Design the panel from which an inspection drone's camera is hung, one per aircraft, 60 a year.

It sits level between two upright keels, each 3 mm thick, whose inner faces are 81 mm apart. Each keel offers a slot 40.2 mm long and 3.2 mm high, centred on the camera's axis.

Four rubber dampers stand on the panel at the corners of a 60 x 74 mm rectangle about that axis, the 74 running fore and aft. Their barbed stems have a 3.3 mm neck and grip a 3 mm thickness. The camera's housing, 56 mm across, passes down through the middle and must be free to swing 4 mm any way.

The suspended load is 0.55 kg, or 16 N in a 3 g gust. The bay is dry but sees vibration and -10 to 40 °C.

A flat panel with slots at both sides suits laser-cut birch plywood: no tooling, light, and easy to glue. The damper stems settle the thickness at 3 mm.

The plate is 81 mm wide, to fill the space between the keels, and 96 mm long, which leaves about 9 mm of wood outside each damper hole. A tab 40 mm long and 3 mm deep on each side enters the keel's slot and ends flush with its far face, so the load rests on wood and the glue only holds it there.

The central hole is 64 mm: the 56 mm housing plus 4 mm all round. It leaves 8.5 mm of plate at the narrowest place, which is right beside the tabs. At a tab's end the strip is 15.5 mm wide, and one damper's 4 N at 17 mm gives only 3 MPa there.

The four 3.4 mm holes clear the stems' necks and stop the barbs.

The part in OpenSCAD (millimetres):

```openscad
// Floor. Carries the camera's dampers between the keels.

$fn = 96;

PLY = 3;
M3_CLEAR = 3.4;
KEEL_X = 42;
TAB = 20;
CAMERA_BASE = 56;
CAMERA_DAMPERS = [60, 74];
FLOOR_LENGTH = 96;


module plate(thick = PLY) {
    linear_extrude(thick, center = true) children();
}

module outline() {
    difference() {
        union() {
            square([2 * KEEL_X - PLY, FLOOR_LENGTH], center = true);
            square([2 * KEEL_X + PLY, 2 * TAB], center = true);
        }
        circle(CAMERA_BASE / 2 + 4);
        for (x = [-1, 1], y = [-1, 1])
            translate([x * CAMERA_DAMPERS[0] / 2, y * CAMERA_DAMPERS[1] / 2])
                circle(M3_CLEAR / 2);
    }
}

plate() outline();
```
